- Supports the ramp plate that tilts a hot air blower, the crank's detent, a rocker's pivot and the front plate.
- Datum: x from the crank's axis, y back from the front plate, z up from the base plate it stands on.
- Ramp plate: x −27 to 65.5, y 25.5 to 58, underside at z 61. Its roller pushes with about 28 N at z 68.
- Crank: 40 mm disc, centre at z 60, y 0.2 to 10; its arm swings over the top.
- Detent: M6 ball plunger, 14 mm long, upright at x 0, y 5.5, top at z 39.7, adjusted from below.
- Rocker pivot: x −21.5, z 6.5, pointing forward from y 0.
- Keep clear of a side wall at x −27.5, a carriage passing above z 52 at y 14 to 24, and a base screw at x −16.5, y 50, slid in from the rear.
- Damp, dusty air; 1,000 a year.

Ramp, detent and rocker all work with one crank, so a single block holds them in place to each other.

It has two levels. The rear part rises to z 61 and carries the ramp plate on three M5 screws. The front part stops at z 38.7, which is 1.3 mm under the crank's disc and well below the carriage. A notch of 36.5 × 17 mm in the rear corner lets the base screw slide in and be tightened.

The plunger's M6 thread runs down from the front part's top. Below it the hole opens to 6.6 mm, so that a screwdriver reaches the plunger through the base. The front face has M5 threads for the rocker's pivot and the front plate, and two more in the foot hold the block down.

The roller's 28 N at z 68 tips it with only 1.9 N m, on a foot 58 mm deep. Aluminium 6061 is ample and mills fast. At 1,000 a year it is cut from plate, which needs no casting die.

The part in CadQuery (millimetres):

```python
"""Ramp block. Carries the ramp plate, the detent and the guide rocker.

Drawn in the whole machine's coordinates: the brief's datum lies at x 102.5, y 278, z 93, and y runs forward here.
"""

import cadquery as cq

RIGHT = (1, 0, 0)
FORE = (0, 1, 0)
UP = (0, 0, 1)
DOWN = (0, 0, -1)
CLEAR = {2: 2.4, 3: 3.4, 4: 4.5, 5: 5.5, 6: 6.6, 8: 9}  # ISO 273 clearance holes
PITCH = {2: 0.4, 3: 0.5, 4: 0.7, 5: 0.8, 6: 1, 8: 1.25, 10: 1.5, 12: 1.75}
TAP_DRILL = {2: 1.6, 3: 2.5, 4: 3.3, 5: 4.2, 6: 5, 8: 6.8, 10: 8.5}
POINT = 0.3  # height of a 118 degree drill's point, in diameters


def seat(point, out=UP):
    """A place whose z axis points out of the face that a fastener or a round piece sits on."""
    return cq.Location(cq.Plane(origin=point, xDir=RIGHT, normal=out))


FRONT_Y = 290
RIM_Z = 93
BASE_Z = 87
CHEEK_IN = 75
PLATE_Y = 278
LEVER_X = 102.5
LEVER_Z = 153
CRANK_DISC = 40
RAMP_X, RAMP_FOOT, RAMP_T, RAMP_REAR, RAMP_BACK, RAMP_NOTCH = (CHEEK_IN + 0.5, 168), 154, 10, 220, 252.5, (112, 237)  # the notch leaves room at a base screw
RAMP_SCREWS = [seat((x, y, RAMP_FOOT + RAMP_T)) for x, y in ((84, 245), (122, 227), (151, 227))]
FRONT_PLATE_SCREWS = [seat((x, FRONT_Y, z), FORE) for x, z in ((100, 201), (134, 114.5), (67, 114.5))]
UPRIGHT_SCREWS = [seat((x, y, BASE_Z), DOWN) for x, y in ((67, 226), (67, 264), (116, 266), (150, 245))]
DETENT = (LEVER_X, 272.5, LEVER_Z - CRANK_DISC / 2 - 0.3)
LIFTER_PIVOT = (81, 99.5)
PIVOT_STUD = 12


def block(x, y, z):
    return cq.Workplane("XY", origin=(x[0], y[0], z[0])).box(x[1] - x[0], y[1] - y[0], z[1] - z[0], centered=False)


def bore(body, places, profile):
    """Cuts a turned profile (radius, height) at each place."""
    tool = cq.Workplane("XZ").polyline(profile).close().revolve(360, (0, 0), (0, 1)).val()
    for place in places:
        body = body.cut(cq.Workplane(obj=tool.moved(place)))
    return body


def drilled(body, places, d, depth):
    """Blind holes that end in the drill's point."""
    return bore(body, places, [(0, 0), (d / 2, 0), (d / 2, -depth), (0, -depth - POINT * d)])


def tapped(body, places, m, depth):
    """Blind threads; the tap drill goes three pitches further."""
    d = TAP_DRILL[m]
    end = depth + 3 * PITCH[m]
    return bore(
        body,
        places,
        [(0, 0), (m / 2, 0), (m / 2, -depth), (d / 2, -depth), (d / 2, -end), (0, -end - POINT * d)],
    )


ramp = (
    block((RAMP_X[0], 159), (RAMP_REAR, RAMP_BACK), (RIM_Z, RAMP_FOOT))
    .union(block((RAMP_X[0], 142), (RAMP_BACK, PLATE_Y), (RIM_Z, DETENT[2] - 1)))
    .cut(block((RAMP_X[0], RAMP_NOTCH[0]), (RAMP_REAR, RAMP_NOTCH[1]), (RIM_Z, RAMP_FOOT)))
    .cut(cq.Workplane("XY", origin=DETENT).circle(6 / 2).extrude(-40))
)
ramp = drilled(ramp, [seat((LEVER_X, DETENT[1], RIM_Z), DOWN)], CLEAR[6], 22)
ramp = tapped(ramp, FRONT_PLATE_SCREWS[1:2], 5, 27)
ramp = tapped(ramp, [seat((LIFTER_PIVOT[0], PLATE_Y, LIFTER_PIVOT[1]), FORE)], 5, PIVOT_STUD + 2)
ramp = tapped(ramp, UPRIGHT_SCREWS[2:], 5, 18)
ramp = tapped(ramp, RAMP_SCREWS, 5, 22)

result = ramp
```
